Two spray valves in the machine each have an air cap that must be pulled up tight on the nozzle, yet turn freely for aiming when slackened. Design what holds it; 400 a year.

All heights are from the underside of the nozzle's collar, where the cap's upper end bears. The collar is 17 mm across and 3 high. Above it the nozzle is 14 mm across, and its spanner flats begin at +8; leave those free. The cap, of stainless 303, has an outside thread M20 x 1 from -7 to 0, and a 24 mm shoulder that begins at -9. Keep within 26 mm diameter.

Air inside the cap, at 6 bar at most, pushes it off with up to 190 N. Lacquer and solvent get everywhere, and the joint is undone for cleaning with ordinary spanners.

To pull the cap up without fixing its angle, the thread must be on a loose ring: a union nut. It slides down over the nozzle, catches the collar's top and draws the cap against its underside. Slackened a little, it lets the cap turn.

It is turned from stainless 303 in two chuckings, for solvent resistance and clean fine threads. The cap is of the same steel, and such a pair can gall and seize once solvent has washed the threads dry. So the threads are coated with silicone-free anti-seize paste at first assembly and again after each cleaning, as the model's note says. The hole is 14.5 mm, so it passes the 14 mm nozzle and overlaps the 17 mm collar. That ring is 62 mm², so 190 N presses with 3 MPa. A 19 mm recess clears the collar, and below it the M20 x 1 thread is 8 mm long and takes all 7 mm of the cap's.

The outside is 24 mm, level with the cap. Two flats 22 mm apart are milled over the upper 5.5 mm, above the thread, where they leave 1.5 mm of wall. The nut ends at +6, 2 mm below the nozzle's own flats, so both spanners fit.

CAD program (FreeCAD, mm):

```python
"""Cap nut. With it slack, the cap is turned to aim it. z runs up from the nozzle's tip; the collar's underside is at z = 27.
Coat the thread with silicone-free anti-seize paste at first assembly and after each cleaning: the cap is of stainless 303 too."""

import FreeCAD as App
import Part
from FreeCAD import Vector

NOZZLE_D = 14
NOZZLE_COLLAR = (17, 3)
AIR_CAP_D = 24
AIR_CAP_H = 27
AIR_CAP_THREAD = (20, 27)
CAP_NUT_Z = (19.5, 33)
CAP_NUT_FLATS = 22
BOTH = (-1, 1)


def cylinder(diameter, z):
    return Part.makeCylinder(diameter / 2, z[1] - z[0], Vector(0, 0, z[0]))


def spanner_flats(shape, across, span):
    for side in BOTH:
        corner = Vector(min(side * across / 2, side * across), -across, span[0])
        shape = shape.cut(Part.makeBox(across / 2, 2 * across, span[1] - span[0], corner))
    return shape


(low, top), ledge, tapped = CAP_NUT_Z, AIR_CAP_H + NOZZLE_COLLAR[1], AIR_CAP_THREAD[1] + 0.5
part = cylinder(AIR_CAP_D, (low, top))
part = part.cut(cylinder(20, (low, tapped)))
part = part.cut(cylinder(19, (tapped, ledge)))
part = part.cut(cylinder(NOZZLE_D + 0.5, (ledge, top)))
part = spanner_flats(part, CAP_NUT_FLATS, (tapped, top))

result = part.removeSplitter()
Part.show(result)
```
